Two of these are needed per aircraft, 200 a year, for a folding survey quadcopter. Each stands upright and lengthwise between the frame's two plates, which are 2 mm thick and 32 mm apart, and stops a rear arm when it is folded forward. Take the arm's hinge axis as datum. The folded arm is a 25 mm tube running straight ahead from it, midway between the plates. Slots in both plates, 10.2 mm long and 2.2 mm wide, are centred 69 and 113 mm ahead of the hinge and 13.5 mm inboard of the tube's axis. Someone may push the arm's end inward with 30 N, 438 mm from the hinge. Motor controllers on the lower plate, just inboard, need air from the side.

The tube should lie along the web rather than strike an edge, so the web is a flat 2 mm sheet, 70 mm long, whose outer face just meets the tube. It reaches 126 mm ahead of the hinge, where the push becomes 30 × 438/126 = 104 N.

Air passes through two slots, 26 x 18 mm. They take away the middle of the sheet, exactly where the tube bears, so the strips left at the ends decide the strength. Each is 6.5 mm wide. As a beam over the 32 mm between the plates, one sees 104 × 32/4 / (6.5 × 2²/6) = 192 MPa. Aluminium 7075-T6, which yields near 500 MPa, carries that in 2 mm.

Tabs 10 mm wide with chamfered corners enter both plates, which hold the web without screws. The outline and slots are one laser cut; tumbling and anodising follow.

The part in OpenSCAD (millimetres):

```openscad
// Side web. The origin is its middle, 91 mm ahead of the arm's hinge axis and 13.5 mm inboard of the folded tube's axis; x runs lengthwise, y up.

$fn = 96;

SIDES = [1, -1];
PLATE_T = 2;
FRAME_GAP = 32;
WEB_HALF = 35;
WEB_TAB_Y = 22;
TAB_W = 10;
TAB_LEAD = 0.6;
eps = 0.01;

// A plate that stands between the centre plates, with two tabs into each.
module upright_blank(half, tab_x) {
    tab_h = FRAME_GAP + 2 * PLATE_T;
    square([2 * half, FRAME_GAP], center = true);
    for (s = SIDES)
        translate([s * tab_x, 0])
            hull() {
                square([TAB_W, tab_h - 2 * TAB_LEAD], center = true);
                square([TAB_W - 2 * TAB_LEAD, tab_h], center = true);
            }
}

module slot_overall(length, width) {
    hull()
        for (s = SIDES)
            translate([s * (length - width) / 2, 0])
                circle(d = width);
}

difference() {
    linear_extrude(PLATE_T, center = true)
        upright_blank(WEB_HALF, WEB_TAB_Y);
    for (s = SIDES)  // air for the motor controllers
        translate([s * 31 / 2, 0, 0])
            linear_extrude(PLATE_T + 2 * eps, center = true)
                slot_overall(26, 18);
}
```
